- Brings a switch's drive shaft out through the front wall of an SF6 tank, gas-tight for 30 years without topping up.
- Datum: the wall's outer face. The wall is 3 mm stainless steel with a 40.1 mm hole.
- The shaft is 20 mm. Its 26 mm collar, inside the tank, comes up to 7.1 mm behind the datum and must find a stop there.
- Holds two shaft seals 20 × 30 × 7 and, in front of them, a bearing 6804 (20 × 32 × 7) whose front face lies 23 mm out. Moving links pass from 23.5 mm out.
- A mechanism plate, 6 to 9 mm out, is centred on this part by a 44.2 mm hole.
- Loads: 2 bar of gas at worst. Braking the shaft with 100 N m at a 50 mm cam radius gives about 2 kN sideways.
- The shaft turns 45° at a time, for 1,000 operations.
- 3,600 a year.

Lip seals stay tight only if the shaft runs true in them, so the bearing and both seals sit in one piece, bored in one chucking. It is turned from 304, which welds to the stainless wall.

From the tank outward:

- A 40 mm spigot centres it in the wall's hole, and a 44 mm body stands on the wall's face, where the weld runs.
- A floor 7.5 mm thick, with a 20.5 mm bore, stops the shaft's collar. Gas at 2 bar pushes the shaft out with only 0.2 × π × 10² ≈ 63 N.
- A 30 mm seat, 14 mm deep, takes the two seals, one behind the other. A 15° lead-in lets them slide in without cutting their rims.
- A 32.04 mm seat, 7 mm deep, takes the bearing with a little room for retaining compound.

The 44 mm outside also centres the mechanism plate with 0.1 mm of play all round, so plate and shaft share an axis.

The part in build123d (millimetres):

```python
"""Feedthrough. Holds two shaft seals 20 x 30 x 7, behind a lead-in of 15 degrees, and a bearing 6804."""

from build123d import *

def outline(points, radius=0):
    """A polygon with rounded corners; a point's third number is its own radius."""
    with BuildSketch() as sketch:
        Polygon(*[p[:2] for p in points], align=None)
        for p in points:
            if r := (p[2] if len(p) > 2 else radius):
                fillet(sketch.vertices().sort_by_distance((*p[:2], 0))[0], r)
    return sketch.sketch


def turned(profile, mode=Mode.ADD):
    """Revolves (radius, z) points about z."""
    revolve(Plane.XZ * outline(profile), Axis.Z, mode=mode)


with BuildPart() as housing:
    turned([(10.25, -7), (20, -7), (20, 0), (22, 0), (22, 22), (21, 23), (16.02, 23), (16.02, 16), (15.4, 16), (15, 14.5), (15, 0.5), (10.25, 0.5)])

result = housing.part
```
